Two identical gears form the first reductions of a small motor's gearbox, so 200,000 are needed a year. Each spins in grease on a fixed 2 mm hardened pin, between thrust faces 7.0 mm apart. In both places a 12-tooth pinion of module 0.5, shifted out by 0.4, drives it at 10.7 mm centres and turns 2.5 times as fast. That pinion starts behind the rear thrust face and ends 1.35 mm in front of it in the first place, 5.05 mm in the second. In the first place the gear drives a 30-tooth wheel at 10.7 mm centres, in the second a 28-tooth wheel at 10.2 mm; each is 1.4 mm wide, unshifted, and starts 1.95 mm from the rear thrust face. Those wheels turn 2.5 and 2.33 times slower. Speeds are 1,575 and 630 rpm, and the slower gear carries 0.22 N m at peak.

Both places work with the same teeth: a 30-tooth wheel and a 12-tooth pinion, module 0.5. One part, and one mould, therefore serves both.

The wheel is only 1.4 mm thick under a slender pinion. Metal injection moulding fills that shape evenly and sinters it dense. The piece is sized, then case-hardened, which gives the 0.9 mm thick pinion teeth a hard skin over a tough core.

The next wheel needs just the first part of the pinion, but the pinion runs on to 6.8 mm overall. It then reaches the front thrust face with 0.1 mm of float at each end, and the long bore keeps the thin wheel from tilting. The bore is 2.06 mm, for 0.06 mm of play. The pinion is shifted out by 0.4 module, as both centre distances ask. Tooth force at peak is 220 / 3 = 73 N.

The model, in CadQuery:

```python
"""Fast cluster. z = 0 is the wheel's back, 0.1 mm in front of the rear thrust face, and +z points to the front one."""

import math
import cadquery as cq

FLANGE_T = 3
MESHES = [(0.5, 12, 30, 1.4, 10.7), (0.5, 12, 30, 1.4, 10.7), (0.5, 12, 28, 1.4, 10.2),
          (0.5, 12, 27, 3.1, 9.95), (0.6, 11, 22, 4.6, 10.15), (0.7, 11, 22, 6.5, 11.8)]
MODULE, PINION_TEETH, WHEEL_TEETH, FACE, CENTRES = zip(*MESHES)
PRESSURE_ANGLE, SHIFT, BACKLASH = 20, 0.4, 0.1  # the pinions are shifted out
ADDENDUM, DEDENDUM, ROOT_ROUND = 0.95, 1.25, 0.35  # in modules
WHEEL_GAP, FLANGE_GAP, GEAR_CHAMFER = 0.45, 1.4, 0.2
BORE_PLAY = 0.06
WHEEL_AT = [WHEEL_GAP - FLANGE_GAP - FLANGE_T - sum(face + WHEEL_GAP for face in FACE[k:]) for k in range(len(MESHES))]
WHEEL_FRONT_AT = [station + face for station, face in zip(WHEEL_AT, FACE)]
CLUSTER_L = [WHEEL_FRONT_AT[front] - WHEEL_AT[back] for back, front in ((1, 3), (1, 3), (2, 3), (3, 4), (4, 5))]  # the first two are alike
FAST_PIN, DOWEL, LAY_PIN = (2, 12, 3), (2.5, 16, 4), (3, 20, 6)
PINS = [FAST_PIN, FAST_PIN, FAST_PIN, DOWEL, LAY_PIN]  # one for each cluster


def tan(degrees):
    return math.tan(math.radians(degrees))


def polar(radius, degrees):
    return radius * math.cos(math.radians(degrees)), radius * math.sin(math.radians(degrees))


def tip_radius(module, teeth, shift):
    return module * (teeth / 2 + ADDENDUM + shift)


def gear_outline(module, teeth, shift):
    """Involute teeth with round roots; one tooth points along +x."""
    pitch_r = module * teeth / 2
    base_r = pitch_r * math.cos(math.radians(PRESSURE_ANGLE))
    tip_r, root_r = tip_radius(module, teeth, shift), pitch_r - module * (DEDENDUM - shift)
    foot_r = root_r + ROOT_ROUND * module
    thickness = module * (math.pi / 2 + 2 * shift * tan(PRESSURE_ANGLE)) - BACKLASH / 2

    def involute(r):
        angle = math.acos(min(base_r / r, 1))
        return math.tan(angle) - angle

    def flank(r, middle, side):
        return polar(r, middle + side * math.degrees(thickness / (2 * pitch_r) + involute(pitch_r) - involute(r)))

    start_r = max(base_r, foot_r)
    radii = [start_r + (tip_r - start_r) * (k / 4) ** 1.5 for k in range(5)]
    outline = cq.Workplane("XY").moveTo(*flank(foot_r, 0, -1))
    for tooth in range(teeth):
        middle, following = 360 * tooth / teeth, 360 * (tooth + 1) / teeth
        if start_r > foot_r:
            outline = outline.lineTo(*flank(start_r, middle, -1))
        outline = (
            outline
            .spline([flank(r, middle, -1) for r in radii[1:]], includeCurrent=True)
            .threePointArc(polar(tip_r, middle), flank(tip_r, middle, 1))
            .spline([flank(r, middle, 1) for r in radii[-2::-1]], includeCurrent=True)
        )
        if start_r > foot_r:
            outline = outline.lineTo(*flank(foot_r, middle, 1))
        outline = outline.threePointArc(polar(root_r, (middle + following) / 2), flank(foot_r, following, -1))
    return outline.close()


def pinion_outline(mesh):
    return gear_outline(MODULE[mesh], PINION_TEETH[mesh], SHIFT)


def wheel_outline(mesh):
    return gear_outline(MODULE[mesh], WHEEL_TEETH[mesh], 0)


def gear_bore(diameter, length):
    """A bore with a lead-in at each end."""
    r = diameter / 2
    return (
        cq.Workplane("XZ")
        .polyline([(0, 0), (r + GEAR_CHAMFER, 0), (r, GEAR_CHAMFER), (r, length - GEAR_CHAMFER), (r + GEAR_CHAMFER, length), (0, length)])
        .close()
        .revolve(360, (0, 0), (0, 1))
    )


mesh = 0

result = (
    wheel_outline(mesh).extrude(FACE[mesh])
    .union(pinion_outline(mesh + 1).extrude(CLUSTER_L[mesh]))
    .cut(gear_bore(PINS[mesh][0] + BORE_PLAY, CLUSTER_L[mesh]))
)
```
